- Output shaft of a torch's swing axis: joins a strain-wave reducer's cup to the bar that carries the torch.
- Datum: upper face of the bearing, z = 0, on the swing axis.
- Bearing: crossed roller, bore 20 mm, 8 mm wide below the datum; the inner ring ends at 27 mm in diameter, where the rollers begin.
- Cup: seats at z = 2; boss 12.5 mm in diameter and 1.7 mm thick, bore 5 mm H7, six M2 x 5 screws on a 9 mm circle.
- Torch bar: hub 23.5 mm in diameter that bears on the inner ring from below. Four M3 at 30°, 150°, 210° and 330° and two 3 mm dowels at 90° and 270°, all on a 14 mm circle.
- Torque: 3.3 N m at peak, both ways.
- 100 a year.

The cup runs true only if it is centred on the bearing. A spigot of 5 mm, 1.5 mm high, fits its bore and is ground in one setting with the 20 mm journal.

A flange 2 mm thick and 23.5 mm in diameter rests on the inner ring alone, clear of the rollers, and brings the cup to its height. The journal is 7.8 mm long, 0.2 mm less than the bearing's width. The torch bar's hub therefore meets the ring before the shaft, and its screws clamp the ring against the flange.

Two dowels can carry the torque by themselves: 3.3 N m on a 7 mm radius is 236 N each, or 33 MPa in shear. The M2 threads lie at angles between the M3 threads and dowels, so the holes from both ends pass each other in so short a shaft.

C45 gives these small threads strength. It is turned in two chuckings, drilled, then ground.

CAD program (FreeCAD, mm):

```python
"""Swing shaft. Here the brief's datum, the bearing's upper face, lies at z = -48; z points up to the cup, as in the brief."""

import math
import FreeCAD as App
import Part
from FreeCAD import Vector

CUP_Z = -46
FLANGE_T = 2
SPIGOT_H = 1.5
STRAIN_WAVE_CUP_PD = 20.32  # pitch diameter of the teeth
STRAIN_WAVE_CUP_BORE = 5  # output boss bore, H7
STRAIN_WAVE_CUP_BPCD = 9  # output bolt circle
STRAIN_WAVE_CUP_BN = 6  # output screws
CUP_BOSS = 7 * 0.012 * STRAIN_WAVE_CUP_PD
CROSSED_ROLLER_BEARING_D = 20  # bore
CROSSED_ROLLER_BEARING_B = 8  # width
FLANGE_D = 23.5
HUB_PCD = 14
HEAD_BEARING_Z = CUP_Z - FLANGE_T - CROSSED_ROLLER_BEARING_B
CRANK_Z = (-69, -61)
PITCH = {2: 0.4, 3: 0.5, 4: 0.7, 5: 0.8, 6: 1, 10: 1.5}
LEAD_IN = 0.3
EASY = 0.03
SLIP = 0.02  # half of it comes off the journal's diameter, a quarter off the spigot's
UP = Vector(0, 0, 1)
DOWN = Vector(0, 0, -1)
SIDES = (1, -1)


def at(x, y, z, way=UP):
    """A place whose z axis points along way."""
    return App.Placement(Vector(x, y, z), App.Rotation(UP, way))


def polar(r, angle):
    return r * math.cos(math.radians(angle)), r * math.sin(math.radians(angle))


def circle_of(d, count, z):
    return [at(*polar(d / 2, 360 * k / count), z) for k in range(count)]


class Screws:
    """A set of like screws. Each place lies under a head and points to it; grip is the thickness that is clamped."""

    def __init__(self, m, length, grip, places):
        self.m = m
        self.length = length
        self.grip = grip
        self.places = places


CUP_SCREWS = Screws(2, 5, CUP_BOSS, circle_of(STRAIN_WAVE_CUP_BPCD, STRAIN_WAVE_CUP_BN, CUP_Z + CUP_BOSS))
SHAFT_END = HEAD_BEARING_Z + 0.2  # so that the torch bar's hub clamps the inner ring
CRANK_SCREWS = Screws(3, 16, SHAFT_END - CRANK_Z[0] - 3.5, [at(*polar(HUB_PCD / 2, angle), CRANK_Z[0] + 3.5, DOWN) for angle in (30, 150, 210, 330)])
CRANK_DOWELS = [at(0, side * HUB_PCD / 2, HEAD_BEARING_Z, DOWN) for side in SIDES]


def turned(corners):
    """Revolves corners (radius, z) about z."""
    points = [Vector(r, 0, z) for r, z in corners]
    face = Part.Face(Part.makePolygon(points + points[:1]))
    return face.revolve(Vector(0, 0, 0), UP, 360)


def pegs(places, d, start, end):
    """Cylinders from start to end below each place."""
    return [Part.makeCylinder(d / 2, end - start, p.multVec(DOWN * start), p.Rotation.multVec(DOWN)) for p in places]


def threads(places, m, start, end):
    """Blind tapped holes: the drill goes two pitches past the thread."""
    return pegs(places, m, start, end) + pegs(places, m - PITCH[m], end, end + 2 * PITCH[m])


def tapped(screws):
    return threads(screws.places, screws.m, screws.grip - 0.3, screws.length + 2 * PITCH[screws.m])


def swing_shaft_profile():
    """The spigot centres the flexspline on the journal; both are ground in one setting."""
    r = (CROSSED_ROLLER_BEARING_D - SLIP / 2) / 2
    shoulder = CUP_Z - FLANGE_T
    spigot = (STRAIN_WAVE_CUP_BORE - SLIP / 4) / 2
    top = CUP_Z + SPIGOT_H
    return [
        (r - LEAD_IN, SHAFT_END),
        (r, SHAFT_END + LEAD_IN),
        (r, shoulder),
        (FLANGE_D / 2, shoulder),
        (FLANGE_D / 2, CUP_Z),
        (spigot, CUP_Z),
        (spigot, top - LEAD_IN),
        (spigot - LEAD_IN, top),
    ]


profile = swing_shaft_profile()
shaft = turned([(0, SHAFT_END), *profile, (0, profile[-1][1])])
holes = tapped(CUP_SCREWS) + tapped(CRANK_SCREWS) + pegs(CRANK_DOWELS, 3 + EASY, 0, 6)
shaft = shaft.cut(holes).removeSplitter()

result = shaft
Part.show(result)
```
